Hinge pin for the plastic track of a small indoor robot, pushed in by hand tools from one side.

- The hinge is 40 mm wide. Measured from the side where the pin enters, the first 2.8 mm belong to the link that must hold it, with a bore of 1.21 to 1.30 mm.
- Beyond that, knuckles of both links alternate, with bores of 1.25 and 1.4 mm. The pin must turn freely in the 1.4 mm ones.
- It must not pass through, nor stick out at the far side.
- The track pulls 28 N, shared over six gaps between knuckles.
- No grease; it may get damp from cleaned floors.
- 268,000 a year, so each must cost next to nothing.

Wire headed in a machine gives a pin with a stop in two quick blows and hardly any waste, which settles the process at this quantity. I use C10C steel, nickel plated against damp.

Strength is no issue: 28 N over six sections of 1.13 mm² is 4 MPa. The diameter follows the bores. At 1.2 mm the shank slips through even the smallest of them.

Only a straight knurl under the head grips. It is 2.5 mm long and 1.35 mm over its crests, so on the diameter it bites by 0.05 mm in the widest bore and 0.14 in the tightest, and it ends within the first 2.8 mm. The rest of the pin stays smooth for the hinge.

The head is 2 mm across and 0.4 high. Under it the pin measures 39.5 mm, so its tip stops 0.5 mm inside the far face, and a small taper there finds the bores.

The model, in FreeCAD:

```python
"""Track pin."""

import FreeCAD as App
import Part
from FreeCAD import Vector

LEAD_IN = 0.3
PIN_D, PIN_L, PIN_HEAD = 1.2, 39.5, (2, 0.4)
PIN_KNURL = (1.35, 2.5)


def track_pin_profile():
    (head, high), (knurl, length), r = PIN_HEAD, PIN_KNURL, PIN_D / 2
    return [(0, -PIN_L), (r - 0.2, -PIN_L), (r, 0.4 - PIN_L), (r, -length - LEAD_IN), (knurl / 2, -length), (knurl / 2, 0),
            (head / 2, 0), (head / 2, high - 0.2), (head / 2 - 0.2, high), (0, high)]


profile = track_pin_profile()

points = [Vector(x, 0, z) for x, z in profile]
face = Part.Face(Part.makePolygon(points + points[:1]))
result = face.revolve(Vector(0, 0, 0), Vector(0, 0, 1), 360)

Part.show(result)
```
